- Keeps one coil off the front end of its stator tooth, and holds the end turns in shape. Twelve sit in a ring, 30° apart.
- Datum: motor axis and the end face of the stack.
- Tooth: 4 mm wide, from 17.2 to 24.4 mm off the axis, with a 1.2 mm hole at 25.2. Its wider tip reaches in to 16.25.
- Coil: 0.5 mm wire, 2.2 mm thick at the inner end and 4 mm at the outer.
- The rotor's way, 16.25 mm in radius, must stay free.
- Housing round it: 27 mm in radius for 7.2 mm from the stack, then a step in to 26.
- Winding at up to 130 °C, flame-retardant, 310 V.
- 1.2 million a year.

The coil needs a floor, an inner stop and an outer stop, and the part is just those three and a peg. It is moulded in glass-filled PBT of V0 grade, which bears the winding's heat. It parts on the face that lies on the stack, so the tool opens straight.

- **Bridge:** as wide as the tooth and 3 mm high, which lifts the end turns off the iron. Its top corners are rounded by 0.7 mm for the wire.
- **Inner cheek:** 5.4 mm high, just over the coil's 3 + 2.2. Its face stands at 16.3 mm, clear of the rotor's way. It is 7.8 mm wide, so neighbours don't touch.
- **Outer wall:** 7 mm high, level with the coil's 3 + 4, and out to 26.4 mm.
- **Chamfer:** 0.5 mm on the wall's outer edge adds room at the housing's step, which is only 0.2 mm away.
- **Peg:** 1.1 mm, tapered to enter the 1.2 mm hole. It locates the part until the coil holds it.

The part in CadQuery (millimetres):

```python
"""Front insulator."""

import math
import cadquery as cq

LEAD_IN = 0.5  # chamfer of the wall's outer edge
DRAFT = 1  # mouldings
TEETH = 12
TOOTH_W, TOOTH_TIP, TOOTH_ROOT = 4, 17.2, 24.4  # width; axis to the back of its tip, and to the yoke
PEG_R = 25.2
PEG_D = 1.1
PEG_L = 1.2
BRIDGE_H, BRIDGE_ROUND = 3, 0.7
FRONT_INSULATOR_R = 26.4
INSULATOR_H = 7
INSULATOR_GAP = 0.3
INSULATOR_CHEEK = (0.9, 7.8, 5.4)  # holds the coil at the bore: thickness, width, height


def slope(angle):
    return math.tan(math.radians(angle))


HALF_PITCH = 180 / TEETH


def insulator(radius):
    """Lies on an end of the tooth on the x axis, at z = 0: outer wall, bridge under the coil, and cheek at the bore."""
    cheek_t, cheek_w, cheek_h = INSULATOR_CHEEK
    half_gap = INSULATOR_GAP / 2
    root_y = TOOTH_ROOT * slope(HALF_PITCH) - half_gap
    half_pitch = math.radians(HALF_PITCH)
    end = half_pitch - math.asin(half_gap * math.cos(half_pitch) / radius)
    end_x, end_y = radius * math.cos(end), radius * math.sin(end)

    wall = (
        cq.Workplane("XY")
        .moveTo(TOOTH_ROOT, -root_y)
        .lineTo(end_x, -end_y)
        .threePointArc((radius, 0), (end_x, end_y))
        .lineTo(TOOTH_ROOT, root_y)
        .close()
        .extrude(INSULATOR_H, taper=DRAFT / 2)
    )
    bridge = (
        cq.Workplane("XY", origin=(TOOTH_TIP - 0.5, 0, 0))
        .box(TOOTH_ROOT - TOOTH_TIP + 1, TOOTH_W, BRIDGE_H, centered=(False, True, False))
        .edges("|X and >Z")
        .fillet(BRIDGE_ROUND)
    )
    cheek = (
        cq.Workplane("XY")
        .center(TOOTH_TIP - cheek_t / 2, 0)
        .rect(cheek_t, cheek_w)
        .extrude(cheek_h, taper=DRAFT / 2)
    )
    peg = cq.Workplane(
        obj=cq.Solid.makeCone(PEG_D / 2 - 0.05, PEG_D / 2, PEG_L, pnt=cq.Vector(PEG_R, 0, -PEG_L))
    )
    return wall.union(bridge).union(cheek).union(peg)


result = insulator(FRONT_INSULATOR_R).faces(">Z").edges(">X").chamfer(LEAD_IN)
```
